A spray turret on an outdoor robot has two axes, each turned by a servo that this part holds; 300 a year. Datum: the neighbour's flat face on the output axis, x along the servo. From that face a fixed 37 mm ring stands 2 mm proud. It must be held in, and it centres the part. On one axis a rotating spindle with a 28.5 mm circlip reaches 4.8 mm proud. M4 threads lie at x = ±11, y = ±20. The servo's case, 40 × 20 mm with 3 mm corners, is centred at x = 10 and stands 7.5 mm above the seat of its ears, which have M3 holes at x = −14 and 34, y = ±5. Its 20 mm horn ends 29 mm above that seat and must reach 15 mm into the neighbour. The torque never exceeds 3.5 N m.

The horn settles the thickness: 29 mm less the 15 it must reach inside leaves 14. I mill the block from 6061-T6, because the servo has to run true to the axis and both faces can be cut to close limits.

The top has a recess of 37.05 mm, 2 mm deep. It centres on the ring, and its narrow floor holds the ring in. A 34 mm bore inside goes 5 mm deep, so the spindle's end turns free with 0.2 mm to spare.

From below, a pocket of 42 × 22 mm takes the servo's case with 1 mm along each side. It is 10 mm deep and breaks into the bore, which lets the horn through. Its corners are 5.2 mm, for a 10 mm cutter, and clear the case's 3 mm corners by 0.5 mm.

Four 4.5 mm holes take the mounting screws, and the ears' M3 threads are 6.5 mm deep. At 3.5 N m each M4 screw, 22.8 mm out, carries 38 N. The outline narrows to 28 mm under the servo's far end.

CAD program (FreeCAD, mm):

```python
"""Servo mount."""

import math

import FreeCAD as App
import Part
from FreeCAD import Vector

YAW_BEARING = (25, 37, 7)
YAW_LIP = (34, -5)
SERVO_CASE = (40, 20, 27)
SERVO_EARS = [(x, y) for x in (-14, 34) for y in (-5, 5)]
SERVO_MOUNT_T, SERVO_MOUNT_PILOT, SERVO_MOUNT_SCREWS = 14, (YAW_BEARING[1] + 0.05, 2), [(x, y) for x in (-11, 11) for y in (-20, 20)]
PITCH = {3: 0.5, 4: 0.7, 5: 0.8, 6: 1, 8: 1.25}
CLEAR = {3: 3.4, 4: 4.5, 5: 5.5, 6: 6.6, 8: 9}
X, Z = Vector(1, 0, 0), Vector(0, 0, 1)


def outline(points, radius):
    """A face through the points, with rounded corners; a third number in a point is that corner's own radius."""
    corners = [Vector(p[0], p[1], 0) for p in points]
    arcs = []
    for i, p in enumerate(points):
        r = p[2] if len(p) > 2 else radius
        corner = corners[i]
        back = (corners[i - 1] - corner).normalize()
        ahead = (corners[(i + 1) % len(corners)] - corner).normalize()
        half = back.getAngle(ahead) / 2
        inward = (back + ahead).normalize()
        reach = r / math.tan(half)
        middle = corner + inward * (r / math.sin(half) - r)
        arcs.append(Part.Arc(corner + back * reach, middle, corner + ahead * reach))
    edges = []
    for arc, following in zip(arcs, arcs[1:] + arcs[:1]):
        edges.append(arc.toShape())
        edges.append(Part.LineSegment(arc.EndPoint, following.StartPoint).toShape())
    return Part.Face(Part.Wire(edges))


def tapped_hole(d, depth, pitch=None):
    """The room of a blind thread and of its core hole, from z = 0 down."""
    pitch = pitch or PITCH[d]
    thread = Part.makeCylinder(d / 2, depth, Vector(0, 0, 0), -Z)
    core = Part.makeCylinder((d - pitch) / 2, depth + 2 * pitch, Vector(0, 0, 0), -Z)
    return thread.fuse(core).removeSplitter()


def both_sides(points):
    """An outline from its left half."""
    return [*points, *[(p[0], -p[1], *p[2:]) for p in reversed(points)]]


SERVO_POCKET, SERVO_POCKET_H, CLIP_ROOM = (SERVO_CASE[0] + 2, SERVO_CASE[1] + 2, 5.2), 10, (YAW_LIP[0], 5)
SERVO_MOUNT = both_sides([(-21, 10), (-14, 24.5), (14, 24.5), (24, 14, 12), (39, 14)])

part = outline(SERVO_MOUNT, 4).extrude(Vector(0, 0, -SERVO_MOUNT_T))

for d, depth in (SERVO_MOUNT_PILOT, CLIP_ROOM):
    part = part.cut(Part.makeCylinder(d / 2, depth, Vector(0, 0, -depth)))

length, width, radius = SERVO_POCKET
pocket = outline(both_sides([(-length / 2, width / 2), (length / 2, width / 2)]), radius)
pocket = pocket.translated(Vector(10, 0, -SERVO_MOUNT_T)).extrude(Vector(0, 0, SERVO_POCKET_H))
part = part.cut(pocket)

for x, y in SERVO_MOUNT_SCREWS:
    part = part.cut(Part.makeCylinder(CLEAR[4] / 2, SERVO_MOUNT_T, Vector(x, y, -SERVO_MOUNT_T)))

for x, y in SERVO_EARS:
    hole = tapped_hole(3, 6.5)
    hole.Placement = App.Placement(Vector(x, y, -SERVO_MOUNT_T), App.Rotation(X, 180))
    part = part.cut(hole)

result = part.removeSplitter()
Part.show(result)
```
